- Leg of a toy robot: a crank moves it in a circle while a fixed rod higher up guides it.
- Datum: lower end, which stands on the foot, and the outer face.
- Crank pin: 2 mm, at height 24, on a 10 mm crank; its collars leave 7.1 mm between them.
- Guide rod: 2 mm, 61 mm above the crank axis, so it travels between heights 75 and 95. It carries two collars, 5.4 mm across and 3.8 mm long, whose facing ends lie 3.5 and 5.3 mm behind the outer face. They must keep the leg from moving in or out.
- Ankle plate, on the outer face: 2.3 mm screws at heights 4 and 9.
- The head's lower edge is 115 mm above and 11.2 mm behind the crank axis.
- Loads: 20 N along the leg; 5 N sideways at its top.
- Reusable with 5 mm hole pitch and 2 mm axles. 100,000 a year.

Guiding and retention meet at the rod, so that region sets the shape. A slot from height 67.5 to 112 covers the collar's travel of 72.3 to 97.7. It is 5.8 mm wide, 0.4 mm more than the collar. A 1.2 mm ledge lies 3.8 mm under the outer face and fits between the two collars with 0.3 mm of play each way; its 2.6 mm gap lets the rod pass.

The leg is moulded flat in ABS, which holds tapping screws. The shank is 4.8 × 6.5 mm. Beside the slot it widens to 8.2 mm, leaving rails of 1.2 mm, or 0.95 mm at the flutes, with eleven small ribs on each. Shallow flutes run down the sides and need slides in the mould.

The pin's hole is 2.15 mm, to run freely, with a lead-in on the inner face. The other through holes are 1.8 mm at 5 mm pitch: they take the ankle screws and other tapping screws. Blind holes lie between them on the inner face, and a round eye sits near each end.

The part in CadQuery (millimetres):

```python
"""Leg. Stands on z = 0; its inner face looks to +y. y = 0 is the middle of its thickness, so the outer face lies at y = -3.25."""

import cadquery as cq

PITCH = 5  # of all rows of holes
RUN_HOLE = 2.15  # moulded; runs on a shaft
PILOT_HOLE = 1.8
BLIND_HOLE, BLIND_DEPTH = 1.7, 3  # between the through holes, on the inner faces of legs and feet
DRAFT = 0.6
LEAD_IN = 0.25  # chamfer at the mouth of a bore
SLEEVE_D = 5.4
SLEEVE_L = 3.8
LEG_L, LEG_W, LEG_T = 130, 4.8, 6.5
LEG_HOLE_1 = 4  # from each end
LEG_EYE_AT, LEG_EYE_D, LEG_EYE_HOLE = 14, 8.4, 5.6  # from each end
LEG_PIN_AT = LEG_HOLE_1 + 4 * PITCH
SLOT_FROM, SLOT_TO, SLOT_W = 67.5, 112, SLEEVE_D + 0.4
RAIL_W = 8.2  # over both rails of the slot
LEDGE_DEPTH, LEDGE_T = SLEEVE_L, 1.2  # a ledge runs round the slot and the eyes, this far under the outer face
LEDGE_GAP, LEDGE_EYE_HOLE = 2.6, 4.6  # the guide rod passes freely; a sleeve on each side of the ledge keeps the leg on it
RIBS, RIB_PITCH, RIB_FROM, RIB_R = 11, 4.2, 68.8, 0.65
FLUTE_R, FLUTE_DEPTH = 2, 0.45  # groove down each side of the leg
RAIL_FLUTE_DEPTH = 0.25

ends = [LEG_HOLE_1, LEG_HOLE_1 + PITCH]
row = [LEG_HOLE_1 + k * PITCH for k in range(3, 13)]
through = [z for z in row if z != LEG_PIN_AT] + ends + [LEG_L - z for z in ends]
blind = [z + PITCH / 2 for z in row[:-1] + ends[:1]] + [LEG_L - LEG_HOLE_1 - PITCH / 2]
eyes, slot = [(0, LEG_EYE_AT), (0, LEG_L - LEG_EYE_AT)], (0, (SLOT_FROM + SLOT_TO) / 2)
rail_from, rail_to = SLOT_FROM - 2, LEG_L - LEG_EYE_AT


def fluted_bar(width, low, high, depth, corner):
    profile = (
        cq.Sketch()
        .rect(width, LEG_T)
        .vertices()
        .fillet(corner)
        .reset()
        .push([(s * (width / 2 + FLUTE_R - depth), 0) for s in (-1, 1)])
        .circle(FLUTE_R, mode="s")
        .reset()
    )
    return cq.Workplane("XY", origin=(0, 0, low)).placeSketch(profile).extrude(high - low)


def inner_face():
    """Workplane on the inner face; extrudes towards the outer face."""
    return cq.Workplane("XZ", origin=(0, LEG_T / 2, 0))


leg = fluted_bar(LEG_W, 0, LEG_L, FLUTE_DEPTH, 0.8).union(
    fluted_bar(RAIL_W, rail_from, rail_to, RAIL_FLUTE_DEPTH, 0.4)
)

# the rails run out into the shank
leg = leg.cut(
    cq.Workplane("XZ", origin=(0, LEG_T, 0))
    .pushPoints([(s * RAIL_W / 2, rail_from) for s in (-1, 1)])
    .polygon(4, RAIL_W - LEG_W - 0.2)
    .extrude(2 * LEG_T)
)

leg = leg.union(inner_face().pushPoints(eyes).circle(LEG_EYE_D / 2).extrude(LEG_T))
leg = leg.union(
    inner_face()
    .pushPoints([(s * (RAIL_W / 2 - 0.2), RIB_FROM + k * RIB_PITCH) for s in (-1, 1) for k in range(RIBS)])
    .slot2D(2 * RIB_R + 0.4, 2 * RIB_R)
    .extrude(LEG_T)
)

# slot and eyes, from each side down to the ledge
openings = (
    cq.Sketch()
    .push([slot])
    .rect(SLOT_W, SLOT_TO - SLOT_FROM)
    .reset()
    .vertices()
    .fillet(0.4)
    .reset()
    .push(eyes)
    .circle(LEG_EYE_HOLE / 2)
    .reset()
)
for depth, outward in ((LEDGE_DEPTH, 1), (LEDGE_DEPTH + LEDGE_T, -1)):
    leg = leg.cut(
        cq.Workplane("XZ", origin=(0, depth - LEG_T / 2, 0))
        .placeSketch(openings)
        .extrude(outward * LEG_T, taper=-DRAFT)
    )

leg = leg.cut(
    inner_face()
    .pushPoints([slot])
    .slot2D(SLOT_TO - SLOT_FROM - SLOT_W + LEDGE_GAP, LEDGE_GAP, 90)
    .extrude(LEG_T)
)
leg = leg.cut(inner_face().pushPoints(eyes).circle(LEDGE_EYE_HOLE / 2).extrude(LEG_T))
leg = leg.cut(inner_face().pushPoints([(0, z) for z in through]).circle(PILOT_HOLE / 2).extrude(LEG_T))
leg = leg.cut(
    inner_face().pushPoints([(0, z) for z in blind]).circle(BLIND_HOLE / 2).extrude(BLIND_DEPTH, taper=DRAFT)
)
leg = (
    leg.copyWorkplane(cq.Workplane("ZX", origin=(0, LEG_T / 2, LEG_PIN_AT)))
    .pushPoints([(0, 0)])
    .cskHole(RUN_HOLE, RUN_HOLE + 2 * LEAD_IN, 90)
)

result = leg
```
